Design the small bone badge on the name tag of a toy puppy for children of three and up.

- It sits in a bone-shaped recess in the tag, 25.6 mm wide and 16.6 mm high, with a flat floor 1.6 mm thick and a rim 0.6 mm high. The tag's strap, 6.4 mm wide there, enters it from above to 4.6 mm from its centre.
- Two round holes of 2.4 mm go through that floor, 7 mm to each side of the recess's centre, on its long axis. Nothing may stand out behind the floor.
- It must sit straight every time without a fixture.
- Small fingers will pick at it: it must stay on under a 90 N pull and have no sharp edge.
- It should look plump from the front.
- 100,000 a year.

Because a loose badge would be a small part in a child's mouth, the joint comes first. I glue the whole flat back to the tag: about 250 mm² of bone carries 90 N at 0.36 MPa. Two pegs of 2.34 mm fit the 2.4 mm holes and set it straight while the glue cures. They are 1.6 mm long, so they end flush with the floor's rear.

The outline is 22.5 x 15 mm, with four lobes of 4 mm radius and a waist of 8 mm, and just clears the rim and the strap. It stands 3.6 mm thick, and a 2.6 mm radius round the front edge makes it plump and leaves little for a fingernail to catch.

It is injection moulded in ABS. I leave it solid to keep the full glue area, and accept a longer cooling time for it.

CAD program (build123d, mm):

```python
"""Bone. The recess's centre is at x = 0, z = 83, and the front of its floor at y = -27.8. The badge's front faces -y; z is up."""

import math
from build123d import *

Y = Vector(0, 1, 0)
SIDES = (1, -1)
DRAFT = 0.7
TAG_Z = 83
TAG_BACK = -26.2
TAG_T = 1.6
BONE_PEG = 7


def across(axis, at=0.0):
    """The plane square to an axis whose own x and y are (y, z), (x, z) or (x, y)."""
    return {"x": Plane.YZ.offset(at), "y": Plane.XZ.offset(-at), "z": Plane.XY.offset(at)}[axis]


def peg(start, way, d, length, draft=DRAFT):
    """A round boss, pin or hole of diameter d at its start, narrowing by the draft (negative: widening)."""
    plane, end = Plane(Vector(start), z_dir=way), d / 2 - length * math.tan(math.radians(draft))
    return Solid.make_cone(d / 2, end, length, plane) if draft else Solid.make_cylinder(d / 2, length, plane)


def bone_sketch(wide, high, r, waist, blend=1.6):
    with BuildSketch() as bone:
        with GridLocations(wide - 2 * r, high - 2 * r, 2, 2):
            Circle(r)
        Rectangle(wide - 2 * r, waist)
        fillet([v for v in bone.vertices() if abs(abs(v.Y) - waist / 2) < 0.01 and abs(v.X) < wide / 2 - r or abs(v.Y) < 0.01 and abs(v.X) > wide / 2 - r], blend)
    return bone.sketch


front = TAG_BACK - TAG_T
with BuildPart() as bone:
    with BuildSketch(across("y", front)):
        with Locations((0, TAG_Z)):
            add(bone_sketch(22.5, 15, 4, 8))
    extrude(amount=3.6)
    fillet(bone.edges().group_by(Axis.Y)[0], 2.6)
    add([peg((s * BONE_PEG, front, TAG_Z), Y, 2.34, TAG_T, 0) for s in SIDES])

result = bone.part
```
